This is the front left corner cover of a placement machine, and the operator works the machine from it. Sizes are from the machine's middle at floor level: x to the right, y to the rear, z up.

- It fills x = -748 to -357. The front may not pass y = -650. It meets the roof at y = -232, z = 1,409, and stands on the base at z = 716.
- A trim plate covers the front from x = -455 rightwards, up to z = 838.
- It carries a touch screen (bezel 312 x 236, case behind it 282 x 206 x 36), four buttons and two selector switches of 16 mm, and a 22 mm stop button, for a standing user.
- Inside, a moving motor comes forward to y = -575 between z = 1,115 and 1,195.
- End plates stiffen both sides.
- 300 a year.

A standing user looks down at the screen, so the front rises upright to z = 1,158 and then leans back 80 mm over 251, about 18 degrees. That slope is 263 mm long, and the 236 mm bezel fits between its two bends. The screen sits to the right. The buttons and selectors stand in one column at the left edge, 31 mm apart, with the stop button lowest, where a hand finds it first.

At 300 a year this is laser-cut and bent DC01, 2 mm thick. All openings are cut in the flat: 284 x 208 for the screen's case, 16.2 and 22.3 mm for the switches. One sheet makes top, slope, front and a 35 mm foot flange with two screw holes. Two more holes in the top take a stay. The lower right corner is cut away 2 mm clear of the trim. The top bend has a 16 mm inner radius.

The part in build123d (millimetres):

```python
"""Console."""

from math import acos, atan2, degrees, sin, tan
from build123d import *

CLEAR = {3: 3.4, 4: 4.5, 5: 5.5, 6: 6.6, 8: 9, 10: 11, 12: 13.5}  # ISO 273


def grid(us, vs):
    return [(u, v) for u in us for v in vs]


def both(v, about=0):
    return (about - v, about + v)


def row(count, pitch, about=0):
    return [about + pitch * (k - (count - 1) / 2) for k in range(count)]


def middle(span):
    return (span[0] + span[1]) / 2


HALF_WIDTH, HALF_DEPTH, TOP = 750, 650, 1409
SHEET, BEND = 2, 2
GROUND = 0.4  # what grinding takes off a seat of the welded base and bridge
BASE_Z = (696 + GROUND, 716)
BASE_TOP = BASE_Z[1]
BAY_X = 75
TRIM_HALF = 530
TRIM_Z = (718, 838)
SEAM = 2
CONSOLE_X, CONSOLE_KNEE, CONSOLE_LEAN = -355, 1158, 80
CONSOLE_TILT = degrees(atan2(CONSOLE_LEAN, TOP - CONSOLE_KNEE))
CONSOLE_R, SCREEN, BEZEL = 16, (-535, 126), (312, 236)  # across, and up the slope from the knee
SCREEN_SCREWS = grid(both(149), both(80))
BUTTONS, STOP_BUTTON = grid([-727], row(6, 31, 160)), (-725, 40)
COVER_FLANGE_Y, ROOF_Y = 615, 232
COVER_SCREWS = {"left": grid((-720, -490), [-630]), "right": grid((632, 722), [-630])}
STAY_X = 690
CONSOLE_STAY_SCREWS = grid([-STAY_X], (-400, -300))
CUT = Mode.SUBTRACT
LOOK = {"+Z": Rot(0, 0, 0), "-Z": Rot(180, 0, 0), "+X": Rot(0, 90, 0), "-X": Rot(0, -90, 0), "+Y": Rot(-90, 0, 0), "-Y": Rot(90, 0, 0)}


def point(axis, at, uv):
    return {"X": (at, uv[0], uv[1]), "Y": (uv[0], at, uv[1]), "Z": (uv[0], uv[1], at)}[axis]


def spots(way, at, points, frames=(Location(),)):
    """Places on the face at `at` that looks along `way`, once in each frame."""
    return [f * Pos(*point(way[1], at, p)) * LOOK[way] for f in frames for p in points]


def outline(corners):
    """A sketch through corners (u, v), or (u, v, radius) where one is rounded."""
    ends = []
    for before, corner, after in zip(corners[-1:] + corners[:-1], corners, corners[1:] + corners[:1]):
        at = Vector(*corner[:2])
        if len(corner) == 2:
            ends.append([at])
            continue
        back, on = (Vector(*before[:2]) - at).normalized(), (Vector(*after[:2]) - at).normalized()
        half, r = acos(back.dot(on)) / 2, corner[2]
        ends.append([at + back * (r / tan(half)), at + (back + on).normalized() * (r / sin(half) - r), at + on * (r / tan(half))])
    return chain(ends)


def chain(ends):
    """A sketch of points and three-point arcs, joined by lines."""
    edges = []
    for this, following in zip(ends, ends[1:] + ends[:1]):
        if len(this) == 3:
            edges.append(Edge.make_three_point_arc(*this))
        if (Vector(this[-1]) - Vector(following[0])).length > 1e-6:
            edges.append(Edge.make_line(this[-1], following[0]))
    return Sketch([Face(Wire(edges))])


def prism(axis, span, *sections, mode=Mode.ADD):
    """Extrudes outlines or sketches along an axis, over a span."""
    base = {"X": Plane.YZ.offset(span[0]), "Y": Plane.XZ.offset(-span[0]), "Z": Plane.XY.offset(span[0])}[axis]
    faces = [base * f for s in sections for f in (outline(s) if isinstance(s, list) else s).faces()]
    extrude(faces, amount=span[1] - span[0], dir=point(axis, 1, (0, 0)), mode=mode)


def block(xs, ys, zs, mode=Mode.ADD):
    with Locations((middle(xs), middle(ys), middle(zs))):
        Box(abs(xs[1] - xs[0]), abs(ys[1] - ys[0]), abs(zs[1] - zs[0]), mode=mode)


def rounds(axis, span, points, d, mode=Mode.ADD):
    with Locations(*spots("+" + axis, middle(span), points)):
        Cylinder(d / 2, abs(span[1] - span[0]), mode=mode)


def bore(axis, span, points, d):
    rounds(axis, span, points, d, CUT)


def fold(axis, span, path, t=SHEET, r=BEND):
    """Bent sheet: one face follows the path, and the metal lies to its left. A corner may give its own inner radius."""
    ways = [(Vector(*b[:2]) - Vector(*a[:2])).normalized() for a, b in zip(path, path[1:])]
    face, back = [], []
    for k, corner in enumerate(path):
        before, after = ways[max(k - 1, 0)], ways[min(k, len(ways) - 1)]
        shift = Vector(-before.Y - after.Y, before.X + after.X) * (t / (1 + before.dot(after)))
        inner, left = corner[2] if len(corner) > 2 else r, before.cross(after).Z > 0
        bent = 0 < k < len(ways)
        face.append((*corner[:2], *[inner + t * left] * bent))
        back.append((corner[0] + shift.X, corner[1] + shift.Y, *[inner + t * (not left)] * bent))
    prism(axis, span, face + back[::-1])


SLOPE = Pos(0, -HALF_DEPTH, CONSOLE_KNEE) * Rot(90 - CONSOLE_TILT, 0, 0)
CHEEK_X = (HALF_WIDTH - SHEET, HALF_WIDTH)
COVER_END = -ROOF_Y - SEAM
TRIM_EDGE = both(TRIM_HALF + SEAM, BAY_X)


def cut_for_trim():
    block(TRIM_EDGE, (-HALF_DEPTH, 0), (BASE_TOP, TRIM_Z[1] + SEAM), CUT)


with BuildPart() as skin:
    fold("X", (-CHEEK_X[0], CONSOLE_X - SHEET), [(COVER_END, TOP), (CONSOLE_LEAN - HALF_DEPTH, TOP, CONSOLE_R), (-HALF_DEPTH, CONSOLE_KNEE), (-HALF_DEPTH, BASE_TOP), (-COVER_FLANGE_Y, BASE_TOP)])
    cut_for_trim()
    bore("Z", (BASE_TOP, BASE_TOP + SHEET), COVER_SCREWS["left"], CLEAR[5])
    bore("Z", (TOP - SHEET, TOP), CONSOLE_STAY_SCREWS, CLEAR[5])
    with Locations(SLOPE * Pos(*SCREEN)):
        Box(BEZEL[0] - 28, BEZEL[1] - 28, 3 * SHEET, mode=CUT)
        with Locations(*SCREEN_SCREWS):
            Cylinder(CLEAR[4] / 2, 3 * SHEET, mode=CUT)
    for points, d in ((BUTTONS, 16.2), ([STOP_BUTTON], 22.3)):  # IEC 60947-5-1 panel holes
        with Locations(*spots("+Z", 0, points, [SLOPE])):
            Cylinder(d / 2, 3 * SHEET, mode=CUT)

result = skin.part
```
